- Job: turn one jaw of a gripper from a sliding rack. Datum: the pinion's axis and its mid-plane.
- Rack: module 0.4, 20°, pitch line 4.0 mm from the axis. It is cut in a round rod, so its teeth are about 2.6 mm wide at the pitch line. 6.3 mm of stroke must give 90°.
- Housing: 9.0 mm pocket. Bronze bushes of 6 mm bore stand from 1.55 to 3.32 mm either side of the mid-plane.
- Jaw: a fork 6.8 mm wide, whose ears are drawn against the pinion's ends. They need about 0.1 mm of total float over the bushes.
- Shaft: 3.01 mm square, pressed through; it carries the torque to the jaw.
- Load: 0.5 N·m at rest.
- The fitter must be able to see which way to mesh it.
- 8,000 a year, greased.

A 4 mm pitch radius at module 0.4 means 20 teeth. That number divides by four, so the teeth look alike on each side of the square and the shaft fits any way round.

The load puts 500 / 4 = 125 N on a tooth, and 125 / (2.6 × 0.4 × 0.32) = 375 MPa at its root. I therefore take 42CrMo4: turned, broached, hobbed, hardened, and ground on the journals.

The toothed part is 2.9 mm wide, 0.10 mm clear of each bush, and 8.8 mm across in its 9.0 mm pocket. The teeth's ends are chamfered so that they slide into mesh from above.

The length of 6.75 mm makes the pinion the fork's spacer, with 0.11 mm more than the 6.64 mm over the bushes. The journals are 5.95 mm, because the pressed shaft swells them and the pressed bushes close. Over the square's corners 0.85 mm of wall remains.

A small drilled mark on one end lines up with a tooth and shows the fitter where to mesh it.

The part in CadQuery (millimetres):

```python
"""Pinion."""

from math import acos, cos, degrees, pi, radians, sin, tan
import cadquery as cq

LEAD = 0.3  # lead-in chamfers
FORK = 6.8
FORK_PLAY = 0.05
PINION_L = FORK - FORK_PLAY  # the pinion is the fork's spacer: pressing the shaft in draws both ears on to its ends
MODULE, TEETH, PRESSURE_ANGLE, BACKLASH = 0.4, 20, 20, 0.02
PITCH_R, PITCH = MODULE * TEETH / 2, pi * MODULE
TIP_D, TOOTH_LEAD = 2 * (PITCH_R + MODULE), 0.4
GEAR_W, JOURNAL_D = 2.9, 5.95  # the pressed bushes close and the pressed shaft swells the journals, which takes half of their play
SQUARE = 3
SQUARE_PILOT = 2.9
MARK_D, MARK_DEPTH, MARK_R = 0.6, 0.2, 2.25  # timing mark, in line with the tooth that takes the rack's first gap


def polar(r, angle):
    return r * cos(radians(angle)), r * sin(radians(angle))


def pinion_outline():
    """Involute teeth, one of them on +x."""
    base, root, tip = PITCH_R * cos(radians(PRESSURE_ANGLE)), PITCH_R - 1.25 * MODULE, TIP_D / 2

    def half_angle(r):
        involute = lambda a: tan(a) - a
        return degrees((PITCH / 2 - BACKLASH) / (2 * PITCH_R) + involute(radians(PRESSURE_ANGLE)) - involute(acos(base / r)))

    radii = [base + (tip - base) * (k / 5) ** 1.5 for k in range(6)]
    foot, step = half_angle(base), 360 / TEETH
    outline = cq.Workplane("XY").moveTo(*polar(root, -foot))
    for at in (k * step for k in range(TEETH)):
        rising = [polar(r, at - half_angle(r)) for r in radii]
        falling = [polar(r, at + half_angle(r)) for r in reversed(radii)]
        outline = (
            outline.lineTo(*rising[0])
            .spline(rising[1:], includeCurrent=True)
            .threePointArc(polar(tip, at), falling[0])
            .spline(falling[1:], includeCurrent=True)
            .lineTo(*polar(root, at + foot))
            .threePointArc(polar(root, at + step / 2), polar(root, at + step - foot))
        )
    return outline.close()


teeth = pinion_outline().extrude(GEAR_W).mirror("XY", union=True)

# The teeth's ends are chamfered to slide into mesh
gear = cq.Workplane("XY").cylinder(GEAR_W, TIP_D / 2).edges("%CIRCLE").chamfer(TOOTH_LEAD).intersect(teeth)

pinion = (
    gear.union(cq.Workplane("XY").cylinder(PINION_L, JOURNAL_D / 2))
    .faces("<Z or >Z")
    .edges()
    .chamfer(LEAD)
)
for end in (">Z", "<Z"):
    pinion = pinion.faces(end).workplane().cskHole(SQUARE_PILOT, SQUARE + 2 * LEAD, 90, PINION_L / 2)
pinion = pinion.cut(cq.Workplane("XY").box(SQUARE, SQUARE, 2 * PINION_L))
pinion = (
    pinion.faces(">Z")
    .workplane(origin=(0, 0, PINION_L / 2))
    .pushPoints([(-MARK_R, 0)])
    .hole(MARK_D, MARK_DEPTH)
)

result = pinion
```
